This shroud guides water through a propeller on top of a sealed motor can, in a pool cleaning robot, at 7 m³/h or more. It also keeps the motor's shaft seal from creeping out of its seat.

With the can's top as zero and heights upward, the seal is 19 mm across, flush at zero, round an 8 mm shaft. The can's neck is 24.8 mm in diameter there. Three posts for 2.9 mm screws end at zero on a 38 mm circle. The propeller is 77 mm across, with its hub from 10 to 28.3 mm, and lifts off upward. Water arrives from below, round the can. The shroud reaches up into a fixed outlet pipe, whose bore is 89.4 mm at −4 mm and 88.6 mm at +40 mm; they must not touch. Pressure is about 0.03 bar. Yearly need: 4,000.

A ring, three spokes and a small hub plate make one moulding in PP-GF30, stiff enough to hold a small gap round the blades in water.

The bore is 80 mm at the can's top and widens by its draft to 80.8 mm at the upper end, which leaves about 1.7 mm round the propeller's blades. It runs from −4 to +40 mm, about 12 mm past the hub. Its lower edge flares by 2 mm so that water turns in smoothly, and the mould's core forms that flare. The widest point, a lip of 87.4 mm at the foot, leaves 1 mm to the outlet pipe.

The hub plate is 3 mm thick with a 12 mm hole: it passes the shaft freely but covers the rim of the 19 mm seal. A collar under it drops 2 mm over the can's neck and centres the duct before its three screws are driven.

The spokes are only 2.6 mm thick, to block little flow, and 9 mm deep for stiffness. They stop 1 mm below the propeller's hub.

The model, in build123d:

```python
"""Duct. Shroud round the propeller; its hub plate holds the shaft seal in.
z = 0 is the can's foot; the can's top, the brief's zero, lies at z = 64."""

from math import atan2, cos, degrees, radians, sin, tan
from build123d import *

WALL, DRAFT = 3, 0.6
CLEAR = {2.9: 3.2, 3.5: 3.9, 4: 4.5, 4.2: 4.6, 4.8: 5.3, 5: 5.5}
SEAL_D = 19
CAN_TOP = 64
DUCT_D = 80
DUCT_LIP = 3.7
DUCT_Z = (60, 104)
DUCT_SCREW_R = 19
PROP_Z = (74, 92.3)


def lean(height, draft=DRAFT):
    """How far a drafted face moves over this height."""
    return abs(height) * tan(radians(draft))


def polar(radius, angle):
    return radius * cos(radians(angle)), radius * sin(radians(angle))


def figure(corners):
    """A sketch through corners (x, y); a third number rounds that corner."""
    if sum(a[0] * b[1] - a[1] * b[0] for a, b in zip(corners, [*corners[1:], corners[0]])) < 0:
        corners = corners[::-1]
    with BuildSketch() as sketch:
        Polygon(*[c[:2] for c in corners], align=None)
        for x, y, radius in (c for c in corners if len(c) > 2):
            fillet(sketch.vertices().sort_by_distance((x, y, 0))[0], radius)
    return sketch.sketch


def oblong(length, width, radius=0, at=(0, 0)):
    """A sketch of a rectangle, with round corners if it has a radius."""
    with BuildSketch() as sketch:
        with Locations(at):
            if 2 * radius >= width:
                SlotOverall(length, width)
            elif radius:
                RectangleRounded(length, width, radius)
            else:
                Rectangle(length, width)
    return sketch.sketch


def prism(sketch, z0, z1, draft=DRAFT, on=Plane.XY):
    """The sketch at z0, drawn out to z1 and narrowing by the draft on the way."""
    face = sketch.face()
    face = face if face.normal_at().Z * (z1 - z0) > 0 else -face
    with BuildPart() as part:
        extrude(on.offset(z0) * face, amount=abs(z1 - z0), taper=draft)
    return part.part


def turned(corners, at=(0, 0), on=Plane.XY):
    """A round solid from the corners (radius, z) of its half section."""
    with BuildPart() as part:
        revolve(Plane.XZ * figure(corners), axis=Axis.Z)
    return on * Pos(*at) * part.part


def post(diameter, z0, z1, at=(0, 0), on=Plane.XY, draft=DRAFT):
    """A round post or core pin: this diameter at z0, narrowing toward z1."""
    return turned([(0, z0), (diameter / 2, z0), (diameter / 2 - lean(z1 - z0, draft), z1), (0, z1)], at, on)


def hole(diameter, z0, z1, at=(0, 0), on=Plane.XY):
    """A straight round solid: a short hole, a seat or a pin."""
    return post(diameter, z0, z1, at, on, 0)


def rib(start, end, thickness, z0, z1, on=Plane.XY):
    """A drafted rib from one point to another, with its root at z0."""
    run = Vector(*end) - Vector(*start)
    place = Pos((Vector(*start) + Vector(*end)) / 2) * Rot(0, 0, degrees(atan2(run.Y, run.X)))
    return prism(place * oblong(run.length, thickness), z0, z1, on=on)


r, (low, high) = DUCT_D / 2, DUCT_Z
with BuildPart() as part:
    add(turned([(r + 2, low), (r + DUCT_LIP, low), (r + DUCT_LIP - 0.05, low + 1), (r + 2.7, CAN_TOP + 1), (r + 2.2, high), (r + 0.4, high), (r, CAN_TOP)]))
    add(turned([(6, CAN_TOP), (SEAL_D / 2 + 3.1, CAN_TOP), (SEAL_D / 2 + 3.3, CAN_TOP - 2), (14.6, CAN_TOP - 2), (14.8, CAN_TOP), (23.5, CAN_TOP), (23.4, CAN_TOP + WALL), (6.1, CAN_TOP + WALL)]))
    with PolarLocations(0, 3):
        add(rib(polar(14, 60), polar(r + 1.2, 60), 2.6, CAN_TOP, PROP_Z[0] - 1))
    with PolarLocations(DUCT_SCREW_R, 3):
        add(hole(CLEAR[2.9], CAN_TOP, CAN_TOP + WALL), mode=Mode.SUBTRACT)

result = part.part
```
